One vertical shaft drives an orbital shaker's plate round a 3 mm circle and turns a fan in the warm chamber above. Heights are in mm from the chassis' top face.
- Main bearings: two 608 (bore 8, inner ring 12.5 outside) at -22 to -15 and -7 to 0.
- Belt pulley, bore 8: -40 to -22, set screw at -29.5.
- Counterweight, bore 12.02, on the eccentric: 2 to 10, set screw at 6.
- Shaking plate's 6001 bearing, bore 12, width 8: 12 to 20.
- Fan hub, bore 8: 68.5 to 82.5, set screw at 75.5.
- All set screws come from the side of the throw.
- The shaft passes a fixed 16 mm sleeve in the chamber floor.
- 1,200 rpm; 34 N outward at 16, 26 N opposite at 6; steady belt pull to one side.
- Chamber up to 90 °C, wiped with ethanol.
- 600 a year.

A 3 mm circle needs a throw of 1.5 mm, small enough to turn the whole crank from one bar. The 12 mm eccentric still reaches 4.5 mm from the shaft's axis on its short side, beyond the shaft's own 4 mm. Counterweight and bearing can therefore go on over the upper end.

Stainless 303 turns well and stands the warm, ethanol-wiped chamber. The seats are then ground. Under the main bearings the shaft is 8.005 mm and pressed in, because the belt always pulls from one side and a loose inner ring would creep. Pulley and fan slide on 7.99 mm.

An 11 mm shoulder, 2 mm high, meets only the bearing's inner ring and keeps the eccentric clear of the outer one. Three flats, 0.5 mm deep, take the set screws, so their burrs can't jam the hubs.

The orbiting masses bend the shaft most at the upper main bearing: 34 x 19.5 - 26 x 9.5 = 416 N mm, or 8 N/mm² in 8 mm.

The part in build123d (millimetres):

```python
"""Main crank."""

from build123d import *

UP = (Align.CENTER, Align.CENTER, Align.MIN)
DOWN = (Align.CENTER, Align.CENTER, Align.MAX)
CUT = Mode.SUBTRACT
EDGE = 0.5
T = 1.5
DECK_Z = 94.5
DECK_UNDER = DECK_Z - T
FAN_T = 1
FAN_Z = 120.5
HUB_H = 14
THROW, SHAFT_D, ECCENTRIC_D, SHOULDER_D, SHOULDER_L, FLAT_DEEP = 1.5, 8, 12, 11, 2, 0.5
BEARING_W = 7
BIG_BEARING_W = 8
JOURNAL_D = SHAFT_D - 0.01
MAIN_SEAT_D = SHAFT_D + 0.005
PIN_D = ECCENTRIC_D + 0.005
CHASSIS_PILLAR_L = 40
CHASSIS_TOP = DECK_UNDER - CHASSIS_PILLAR_L
WEIGHT_T = 8
CRANK_RISE = WEIGHT_T + 2 * SHOULDER_L
SPACER_L = 8
MAIN_SEAT_L = 2 * BEARING_W + SPACER_L
BELT_Z = 16
PULLEY_W = 6
PULLEY_HUB_L = 9
PULLEY_Z = BELT_Z - PULLEY_W / 2
PULLEY_SCREW_Z, WEIGHT_SCREW_Z, HUB_SCREW_Z = PULLEY_W + PULLEY_HUB_L / 2, WEIGHT_T / 2, HUB_H / 2
CRANK_LOW, CRANK_HIGH = PULLEY_Z - CHASSIS_TOP, FAN_Z + FAN_T + HUB_H - CHASSIS_TOP
ECCENTRIC_TOP, FLAT_L = CRANK_RISE + BIG_BEARING_W, 6
CRANK_FLATS = [(SHAFT_D / 2 - FLAT_DEEP, CRANK_LOW + PULLEY_SCREW_Z), (THROW + ECCENTRIC_D / 2 - FLAT_DEEP, SHOULDER_L + WEIGHT_SCREW_Z),
               (SHAFT_D / 2 - FLAT_DEEP, CRANK_HIGH - HUB_H + HUB_SCREW_Z)]

with BuildPart() as crank:
    with Locations((0, 0, CRANK_LOW)):
        Cylinder(JOURNAL_D / 2, CRANK_HIGH - CRANK_LOW, align=UP)
    chamfer(crank.edges().filter_by(GeomType.CIRCLE), EDGE)
    Cylinder(MAIN_SEAT_D / 2, MAIN_SEAT_L, align=DOWN)
    Cylinder(SHOULDER_D / 2, SHOULDER_L, align=UP)
    with Locations((THROW, 0, SHOULDER_L)):
        Cylinder(PIN_D / 2, ECCENTRIC_TOP - SHOULDER_L, align=UP)
    with Locations(*[(x, 0, z) for x, z in CRANK_FLATS]):  # flats for the set screws
        Box(2, ECCENTRIC_D, FLAT_L, align=(Align.MIN, Align.CENTER, Align.CENTER), mode=CUT)

result = crank.part
```
